Rain runs over the top of this robot, where a lid covers an opening in a painted plastic shell. Please design the seal between them; it stays on the lid when that opens.

From the hinge axis rearward: the opening reaches from 30 to 140, is 240 wide and has 12 mm corner radii. The lid covers 1 to 158 and is 276 wide. Pressed-in nuts under the lid reach back to 16.5. When the lid is shut, 4 mm remain between it and the shell.

Two latches pull the lid down. So that they turn easily by coin, the seal should push with less than 100 N in all. Five a year.

The seal must fill a 4 mm gap without pushing hard, which calls for a soft cellular foam: EPDM, as it stands rain and sun. It is bought as self-adhesive sheet and laser-cut in one piece, so there are no joints at the corners to leak.

At 6 mm free thickness, the shut lid squeezes it by a third. That takes up unevenness in shell and lid and still lets the foam recover.

The ring is 10 wide, with an inner outline of 242 x 112, 1 mm outside the opening, so that it doesn't hang into it. Its area is 262 x 132 - 242 x 112 = 7,480 mm², or about 7,200 with the corners rounded. At about 8 kPa for that squeeze it pushes with just under 60 N, within the 100 allowed.

The front edge lies 19 behind the hinge axis, clear of the nuts, and 7 mm of lid remain outside the ring at sides and rear.

The model, in build123d:

```python
"""Hatch gasket. Drawn at its free thickness; the shut hatch squeezes it by a third."""

from build123d import *

GASKET_T = 6
GASKET_W = 10
OPENING_W, OPENING_FROM, OPENING_TO, OPENING_R = 240, 30, 140, 12

with BuildPart() as gasket:
    with BuildSketch():
        with Locations((0, (OPENING_FROM + OPENING_TO) / 2)):
            RectangleRounded(OPENING_W + 2 + 2 * GASKET_W, OPENING_TO - OPENING_FROM + 2 + 2 * GASKET_W, OPENING_R + GASKET_W)
            RectangleRounded(OPENING_W + 2, OPENING_TO - OPENING_FROM + 2, OPENING_R, mode=Mode.SUBTRACT)
    extrude(amount=GASKET_T)

result = gasket.part
```
